Design the sliding cylinder that holds a mower's blade motor and moves up and down through the floor of a sealed housing. Datum: underside of the motor's flange, z up.

- Flange: aluminium 6061, top at z 4, with a spigot of 63.7 mm up to z 6. The joint must be rigid and watertight.
- Motor: 57 mm across, up to z 94.
- O-ring 69.5 x 3 in a recess of 75 mm. Over the travel of 45 mm it rubs between z 41 and 90. The part enters it from below.
- Guides: the floor's hole of 70.5 mm just below the O-ring, and a bore of 70.4 mm some 50 mm above it.
- A collar, bore 70.1, grips the top 16 mm with three M4 screws, 120° apart, 8 mm below the end. Its lower edge may not come below z 148.
- Side load: 122 N at z −24, up to 110 mm below the floor's hole when fully lowered.
- Wet grass and grit.
- 2,000 a year.

The seal decides most of this: it needs a smooth, hard face without a seam. I turn the outside of an aluminium 6061 tube to 70 mm and hard anodise it. The O-ring is then squeezed from 3 to 2.5 mm. A moulded cup would carry a parting line or draft through the seal.

The bore stays as drawn at 64 mm, fits the flange's spigot and clears the motor by 3.5 mm. The tube is welded to the flange outside, well below the seal's path, and before the anodising, as the oxide would spoil the weld.

The collar's place sets the length: 148 plus 16 puts the end at z 164, so the tube is 160 mm long. The top 2.5 mm tapers to 68 mm, less than the O-ring's bore, so the end enters without cutting the rubber. The three M4 holes pass through the squeezed O-ring too, and sharp mouths could cut it, as the rubber springs out into each hole. So each has a 90° countersink to 5 mm, with its edge rounded to a radius of 0.5 mm.

Strength is no issue, as 122 N gives about 1.3 MPa. The 3 mm wall matters for the three M4 holes: the countersinks leave 2.5 mm of it, or about three and a half turns of thread.

CAD program (build123d, mm):

```python
"""Motor cup."""

import math
from build123d import *

CUT = Mode.SUBTRACT
CUP_D = 70
CUP_BORE = 64
CUP_H = 166
MOTOR_FLANGE_T = 4
COLLAR_H = 18
COLLAR_LIP = 2
COLLAR_SEAT_R = 39.5
COLLAR_SCREW_Z = 8
THIRDS = (60, 180, 300)
SINK_D, SINK_EDGE = 5, 0.5  # the M4 holes' countersinks, and the radius of their edges


def outline(corners, plane=Plane.XY):
    """A closed wire through corners (u, v) or (u, v, radius)."""
    points, bends = [Vector(c[0], c[1]) for c in corners], []
    for k, (point, corner) in enumerate(zip(points, corners)):
        back, on = (points[k - 1] - point).normalized(), (points[(k + 1) % len(points)] - point).normalized()
        radius, half = corner[2] if len(corner) > 2 else 0, math.radians(back.get_angle(on)) / 2
        reach = radius / math.tan(half)
        bends.append([point + back * reach, point + (back + on).normalized() * (radius / math.sin(half) - radius), point + on * reach] if radius else [point])
    bends, edges = [[plane.from_local_coords(p) for p in bend] for bend in bends], []
    for bend, following in zip(bends, bends[1:] + bends[:1]):
        edges += [Edge.make_three_point_arc(*bend)] if len(bend) > 1 else []
        edges.append(Edge.make_line(bend[-1], following[0]))
    return Wire(edges)


def turned(profile):
    """A profile (r, z), revolved about z."""
    return Solid.revolve(Face(outline(profile, Plane.XZ)), 360, Axis.Z)


def pin(start, end, d, end_d=None):
    """A boss, peg or core pin between two points, drafted from d to end_d."""
    way = Vector(end) - Vector(start)
    plane = Plane(origin=start, z_dir=way)
    return Solid.make_cone(d / 2, end_d / 2, way.length, plane) if end_d else Solid.make_cylinder(d / 2, way.length, plane)


def post(z0, z1, d, end_d=None):
    return pin((0, 0, z0), (0, 0, z1), d, end_d)


def facing(point, way=(0, 0, 1)):
    """The place of a copy whose z axis points that way."""
    return Location(Plane(origin=point, x_dir=(0, 1, 0) if abs(Vector(way).X) > 0.9 else (1, 0, 0), z_dir=way))


COLLAR_SCREWS = [Rotation(0, 0, a) * facing((COLLAR_SEAT_R, 0, COLLAR_SCREW_Z), (1, 0, 0)) for a in THIRDS]

r, bore, top = CUP_D / 2, CUP_BORE / 2, CUP_H - COLLAR_LIP
face = r - COLLAR_SEAT_R  # the tube's outside, from the screws' seats
with BuildPart() as cup:
    add(turned([(bore, MOTOR_FLANGE_T), (r, MOTOR_FLANGE_T), (r, top - 2.5), (r - 1, top), (bore + 0.5, top), (bore, top - 0.5)]))  # tapered to pass the O-ring
    add([post(-10, 0, 4).moved(Location((0, 0, CUP_H - COLLAR_H)) * place) for place in COLLAR_SCREWS], mode=CUT)
    # Countersinks of 90°, with rounded edges, so that the holes pass the O-ring without cutting it
    add([post(face - 1.5, face + 1, SINK_D - 3, SINK_D + 2).moved(Location((0, 0, CUP_H - COLLAR_H)) * place) for place in COLLAR_SCREWS], mode=CUT)
    near_holes = cup.edges().filter_by_position(Axis.Z, CUP_H - COLLAR_H, top - 3)
    fillet([e for e in near_holes if math.hypot((e @ 0.5).X, (e @ 0.5).Y) > r - 0.1], SINK_EDGE)

result = cup.part
```
